The blade of a hinged cheese slicer is only 1.2 mm thick and needs a frame that is both its hinge pin and its sideways brace. Datum: the point where the hinge axis crosses the blade's middle plane.

To the right of that plane, bearings of 6.06 mm bore sit at 0.7 to 3.9 mm and 64.7 to 67.9 mm. A DIN 6799 size 5 clip has to hold the pin just beyond the first. The blade's right face, 0.6 mm from its middle plane, has clearance holes for M3 x 6 screws on the axis and 129 mm in front of it.

The board's right end is at 70 mm and its front wall 115 mm in front of the axis; the frame swings past both and may reach 100 mm to the right. Expect 10 N sideways on the blade's front end, which has only a few tenths of a millimetre of room. Washed hot, near food. Yearly need: 50,000.

One bent rod can do both jobs. I take bright 304 stainless, 6 mm, to suit the bearings, and bend it into a U with legs 129 mm apart.

The crossbar's centre lies 83 mm from the blade's middle, 10 mm clear of the board's end. With a centreline bend radius of 11 mm the rear leg stays straight to 72 mm, past the second bearing. The front leg clears the front wall by 11 mm.

As a free cantilever the crossbar would give 10 × 129³ / (3 × 193,000 × 63.6) = 0.58 mm under the side load. The blade, screwed across both ends, closes the frame and stiffens it; the remaining movement is to be tested.

Both ends are faced after bending, from one zero, so the blade lies flat on them. Each is tapped M3, 8 mm deep, for the 4.8 mm of screw that passes the blade. The clip's groove is 5 mm in diameter and starts 4 mm from the datum, 0.1 mm beyond the bearing.

CAD program (FreeCAD, mm):

```python
"""Arm. The rear leg lies on the x axis; both ends are faced in one plane and tapped for the blade."""

import math

import FreeCAD as App
import Part
from FreeCAD import Vector

ROD_D = 6
ARM_SPAN = 129
ARM_BEND_R = 11
CROSS_BAR_X = 83
ROD_CHAMFER = 0.3
THREAD_D, THREAD_DEPTH, TAP_DRILL, TAP_DRILL_DEPTH = 3, 8, 2.5, 10  # M3 x 0.5 in both ends
BLADE_T = 1.2
PLATE = 2
BUSH_T = 0.6
GROOVE_D = 5
GROOVE_W = 0.75
END_FLOAT = 0.1  # on each side of the inner bush, which lies between the blade and the clip
EAR_X = BLADE_T / 2 + END_FLOAT + BUSH_T
GROOVE_X = EAR_X + PLATE + BUSH_T + END_FLOAT

X_AXIS = Vector(1, 0, 0)

end = BLADE_T / 2
bend_x = CROSS_BAR_X - ARM_BEND_R
bend_mid = ARM_BEND_R * math.sqrt(0.5)
p1 = Vector(end, 0, 0)
p2 = Vector(bend_x, 0, 0)
p3 = Vector(bend_x + bend_mid, -ARM_BEND_R + bend_mid, 0)
p4 = Vector(CROSS_BAR_X, -ARM_BEND_R, 0)
p5 = Vector(CROSS_BAR_X, -ARM_SPAN + ARM_BEND_R, 0)
p6 = Vector(bend_x + bend_mid, -ARM_SPAN + ARM_BEND_R - bend_mid, 0)
p7 = Vector(bend_x, -ARM_SPAN, 0)
p8 = Vector(end, -ARM_SPAN, 0)
path = Part.Wire([
    Part.LineSegment(p1, p2).toShape(),
    Part.Arc(p2, p3, p4).toShape(),
    Part.LineSegment(p4, p5).toShape(),
    Part.Arc(p5, p6, p7).toShape(),
    Part.LineSegment(p7, p8).toShape(),
])
profile = Part.Wire([Part.Circle(p1, X_AXIS, ROD_D / 2).toShape()])
arm = path.makePipeShell([profile], True, False)
end_edges = [e for e in arm.Edges if abs(e.CenterOfMass.x - end) < 0.001]
arm = arm.makeChamfer(ROD_CHAMFER, end_edges)

groove_start = Vector(GROOVE_X, 0, 0)
groove = Part.makeCylinder(ROD_D, GROOVE_W, groove_start, X_AXIS).cut(
    Part.makeCylinder(GROOVE_D / 2, GROOVE_W, groove_start, X_AXIS)
)
arm = arm.cut(groove)

for p in (p1, p8):
    thread = Part.makeCylinder(THREAD_D / 2, THREAD_DEPTH, p, X_AXIS)
    drill = Part.makeCylinder(TAP_DRILL / 2, TAP_DRILL_DEPTH, p, X_AXIS)
    arm = arm.cut(thread).cut(drill)

result = arm
Part.show(result)
```
